This is the door's half of a cabinet hinge. Distances are from the hinge axis, which is upright.

- Door frame: its side face lies 4.5 mm from the axis. Its front face starts 6.5 mm behind the axis, and a slot for M4 nuts runs up the side face 26.5 mm behind the axis.
- The cabinet post stands 9 mm from the door frame's side face. With the door shut, their front faces are level.
- Two knuckles on the post, above and below, have their facing ends 610 mm apart. From each a 6 mm pin stands out 20 mm, with a nylon washer 1.6 mm thick on it. The pins are driven in from outside once the door is in place, and the knuckles can be shifted along a slot in the post.
- The door weighs about 11 kg with its lock, with its centre 324 mm from the axis, and swings 180°.
- It hangs by hand, without special tools.
- Make 50 a year.

The door's weight pulls the two pins sideways by 11 x 9.81 x 324 / 610 = 57 N, so the hinge is lightly loaded. What matters is a straight axis over the full height, and one long leaf gives that.

It is cut 606.8 mm long, which just fills the space between the washers. Shifting a knuckle takes up the saw's tolerance. The section, constant along its length, is a 12 mm barrel with a 4 mm flange reaching 38 mm from the axis. That suits extrusion in 6063: sawing gives the length.

The barrel's core is 5.6 mm. Only its ends are drilled out, to 6.2 mm and 22 mm deep, so the pins turn freely and do not bottom.

Three M4 screws, 250 mm apart, hold the flange to the slot. Their heads are sunk in the face toward the post, where 5 mm is left when the door is shut.

CAD program (build123d, mm):

```python
"""Door leaf."""

from types import SimpleNamespace as Sizes
from build123d import *

LEAD = 0.5  # lead-in chamfer
EDGE = 0.3  # broken edge
DRILL_POINT = 0.3  # of the drill's diameter
CLEAR = {2: 2.4, 2.5: 2.9, 3: 3.4, 4: 4.5, 5: 5.5, 6: 6.6, 8: 9}
SUNK_HEAD = 2.24  # ISO 10642, of the thread's diameter
PROFILE = Sizes(side=40, corner=2, slot=8.3, lip=4, wide=20, knee=8, floor=14, depth=11, skin=2.5, core=6.8, void=5)  # slot 8
DOOR = Sizes(gap=3, width=618, low=116, height=690, cap=4, opens=180)
HINGE = Sizes(r=6, out=6.5, screws=(-250, 0, 250), short_screws=(-11, 11), leaf=4, gap=1, reach=32, short=40, pin=6, pin_length=60, washer=1.6)


def outline(points, plane=Plane.XY):
    """A closed sketch through (u, v), (u, v, chamfer) or (u, v, 0, radius)."""
    corners, rounds = [], []
    for before, here, after in zip([points[-1], *points[:-1]], points, [*points[1:], points[0]]):
        at = Vector(here[:2])
        if len(here) == 3 and here[2]:
            corners += [at + (Vector(other[:2]) - at).normalized() * here[2] for other in (before, after)]
        else:
            corners.append(at)
            rounds += [(at, here[3])] if len(here) == 4 else []
    if sum(a.cross(b).Z for a, b in zip(corners, corners[1:] + corners[:1])) < 0:
        corners.reverse()
    with BuildSketch(plane) as sketch:
        Polygon(*[(c.X, c.Y) for c in corners], align=None)
        for at, radius in rounds:
            fillet(sketch.vertices().sort_by_distance(at)[0], radius)
    return sketch.sketch


def half_section(*points):
    """Half a section about z, as (radius, z)."""
    return outline(points, Plane.XZ)


def oblong(u0, u1, v0, v1, radius=0, plane=Plane.XY):
    with BuildSketch(plane) as sketch:
        with Locations(((u0 + u1) / 2, (v0 + v1) / 2)):
            if radius:
                RectangleRounded(abs(u1 - u0), abs(v1 - v0), radius)
            else:
                Rectangle(abs(u1 - u0), abs(v1 - v0))
    return sketch.sketch


DOWN = Rot(180, 0, 0)
LEFT = Rot(0, -90, 0)


def hole(body, mouths, wall, **callout):
    """Cuts a hole whose wall is (radius, z) at each mouth, and enters it in the piece's hole table."""
    if not hasattr(body, "holes"):
        body.holes, body.blank = [], body.part
    body.holes += [Sizes(at=mouth.position, along=-mouth.z_axis.direction, **callout) for mouth in mouths]
    with BuildPart(mode=Mode.PRIVATE) as cutter:
        revolve(half_section((0, 0), *wall), Axis.Z)
    with Locations(*mouths):
        add(cutter.part, mode=Mode.SUBTRACT)


def hole_end(d, depth, blind):
    return [(d / 2, -depth), (0, -depth - blind * DRILL_POINT * d)]


def drill(body, mouths, d, depth, blind=False):
    hole(body, mouths, [(d / 2, 0), *hole_end(d, depth, blind)], kind="drill", d=d, depth=depth, blind=blind)


def ream(body, mouths, d, depth, blind=False):
    pilot, deep = round((d - 0.2) * 20) / 20, depth + blind
    end = [(d / 2, -depth), (pilot / 2, -depth), *hole_end(pilot, deep, True)] if blind else hole_end(d, depth, False)
    hole(body, mouths, [(d / 2, 0), *end], kind="ream", d=pilot, depth=deep, blind=blind, size=d, length=depth)


def countersink(body, mouths, m, depth, under=EDGE):
    """Takes an ISO 10642 head, so far under the face."""
    d, wide = CLEAR[m], SUNK_HEAD * m + 2 * under
    wall = [(wide / 2, 0), (d / 2, (d - wide) / 2), *hole_end(d, depth, False)]
    hole(body, mouths, wall, kind="countersink", d=d, depth=depth, blind=False, size=wide)


def finished(body):
    """The piece, with its hole table and its shape before drilling."""
    piece = body.part
    piece.holes, piece.blank = getattr(body, "holes", []), getattr(body, "blank", None)
    return piece


HALF = PROFILE.side / 2
LONG_LEAF = DOOR.height - 2 * (HINGE.short + HINGE.washer)


def hinge_section():
    """About the pin; the leaf lies on its +x side."""
    h = HINGE
    with BuildSketch() as sketch:
        Circle(h.r)
        add(oblong(h.gap / 2, h.gap / 2 + h.leaf, 0, h.r + h.reach, LEAD))
        Circle(h.pin / 2 - 0.2, mode=Mode.SUBTRACT)
    return sketch.sketch


def leaf_mouths(heights):
    return [Pos(HINGE.gap / 2, HINGE.out + HALF, z) * LEFT for z in heights]


length = LONG_LEAF
heights = HINGE.screws

with BuildPart() as body:
    extrude(hinge_section(), length / 2, both=True)
    if length < HINGE.pin_length:
        ream(body, [Pos(0, 0, length / 2)], HINGE.pin, length)
    else:
        drill(body, [Pos(0, 0, length / 2), Pos(0, 0, -length / 2) * DOWN], HINGE.pin + 0.2, HINGE.pin_length - HINGE.short + 2, blind=True)
    countersink(body, leaf_mouths(heights), 4, HINGE.leaf)

result = finished(body)
```
